Two of these guide a 7.2 kg battery as it is dropped by hand between the rails of a spraying drone, and carry its weight; 600 are needed a year. Measured from the rail's inner face and mid-height, the pack's 20 mm wide side rib reaches to 12.5 mm from the face and its flank to 21 mm, its overhanging head must come to rest 31 mm up, and the rail has 5.5 mm holes 26 mm above and below the middle and, on one side of the drone only, a 12.5 mm hole 11 mm up, for an M12 x 1.5 index plunger that locks the pack. A second rib on the pack reaches to 16 mm from the face: it lies 25 mm or more to one side of the guide's centreline when the pack is the right way round, but 17 to 29 mm from it when reversed, and a reversed pack must be stopped.

Acetal slides well against a plastic case and needs no grease in dust and spray, so I mill the guide from acetal bar.

The slot is 20.5 mm wide for the 20 mm rib. Its floor is 12 mm thick where it lies against the rail, 0.5 mm clear of the rib, and takes two M5 threads and the plunger's M12 thread. At 18.5 mm overall the guide stays 2.5 mm off the pack's flank. The slot's mouth flares by 5 mm on each side over 12 mm, so the pack can be lowered without careful aim. The guide is 150 mm long, which steadies the pack well below the rail.

The top face, 31 mm up, carries the pack's head. There the guide widens to 48 mm. Its edge, 24 mm from the centreline, clears the second rib by 1 mm but stands 7 mm in its way when the pack is reversed. Further down, 30 mm is wide enough.

The model, in build123d:

```python
"""Battery guide. x up from the rail's middle, z inward from its face. The wide head stops the second rib of a pack that is the wrong way round."""

from collections import namedtuple
from build123d import *

Drilling = namedtuple("Drilling", "at along d depth kind", defaults=["through"])
UP = (0, 0, 1)
BOTH = (1, -1)
PITCH = {3: 0.5, 4: 0.7, 5: 0.8, 6: 1, 8: 1.25, 10: 1.5, 12: 1.5}
LEAD_IN = 0.7
ARM_Z = 570
RAIL_H = 70
CROSS_H = 62
CROSS_BULB = 10
CROSS_BOLT_Z = (CROSS_H - CROSS_BULB) / 2
PLUNGER_Z = 581
GUIDE_L = 150
GUIDE_T = 18.5
GUIDE_FLOOR = 12
GUIDE_SLOT = 20.5
GUIDE_FLARE = (5, 12)


def outline(points):
    """A face through corners (x, y) or (x, y, radius)."""
    with BuildSketch(mode=Mode.PRIVATE) as sketch:
        area = sum(a[0] * b[1] - a[1] * b[0] for a, b in zip(points, [*points[1:], points[0]]))
        Polygon(*[p[:2] for p in (points if area > 0 else points[::-1])], align=None)
        for x, y, radius in (p for p in points if len(p) > 2):
            fillet(sketch.vertices().sort_by_distance((x, y, 0))[0], radius)
    return sketch.sketch


def prism(points, start, end, plane=Plane.XY, mode=Mode.ADD):
    """An outline on a plane, extruded from start to end along the plane's normal."""
    extrude(plane.offset(start) * outline(points), end - start, dir=plane.z_dir, mode=mode)


def block(x0, x1, y0, y1, z0, z1, mode=Mode.ADD):
    with Locations(((x0 + x1) / 2, (y0 + y1) / 2, (z0 + z1) / 2)):
        Box(abs(x1 - x0), abs(y1 - y0), abs(z1 - z0), mode=mode)


def facing(at, along):
    """The place at a point whose z points along a direction."""
    return Plane(origin=at, z_dir=along).location


def drill(holes):
    """Cuts drillings; a blind thread is drilled three pitches deeper."""
    cutters = []
    for at, along, d, depth, kind in holes:
        rows = [(0, 0), (d, 0), (d, depth), (0, depth)]
        if kind == "tap":
            core, deep = d - PITCH[d], depth + 3 * PITCH[d]
            rows[-1:] = [(core, depth), (core, deep), (0, deep + 0.3 * core)]
        if kind == "blind":
            rows[-1] = (0, depth + 0.3 * d)
        if kind == "sunk":
            rows[1:2] = [(d + 2 * LEAD_IN, 0), (d, LEAD_IN)]
        cutters.append(facing(at, along) * Solid.revolve(Face(Wire.make_polygon([(size / 2, 0, z) for size, z in rows])), 360, Axis.Z))
    if cutters:
        add(cutters, mode=Mode.SUBTRACT)


GUIDE_HOLES = [*[Drilling((way * CROSS_BOLT_Z, 0, 0), UP, 5, GUIDE_FLOOR, "tap through") for way in BOTH], Drilling((PLUNGER_Z - ARM_Z, 0, 0), UP, 12, GUIDE_FLOOR, "tap through")]
GUIDE_RELIEF = 7
holes = GUIDE_HOLES

top, slot, (flare, mouth) = CROSS_H / 2, GUIDE_SLOT / 2, GUIDE_FLARE
flank, groove = [(top, 24, 1), (top - 15, 24, 4), (top - 30, 15, 8), (top - GUIDE_L, 15, 2)], [(top, slot + flare), (top - mouth, slot), (top - GUIDE_L, slot)]
with BuildPart() as part:
    for half, start, mode in ((flank, 0, Mode.ADD), (groove, GUIDE_FLOOR, Mode.SUBTRACT)):
        prism([*half, *[(x, -y, *r) for x, y, *r in half[::-1]]], start, GUIDE_T, mode=mode)
    block(top - GUIDE_L, -RAIL_H / 2 - 2, -20, 20, 0, GUIDE_RELIEF, Mode.SUBTRACT)
    drill(holes)

result = part.part
```
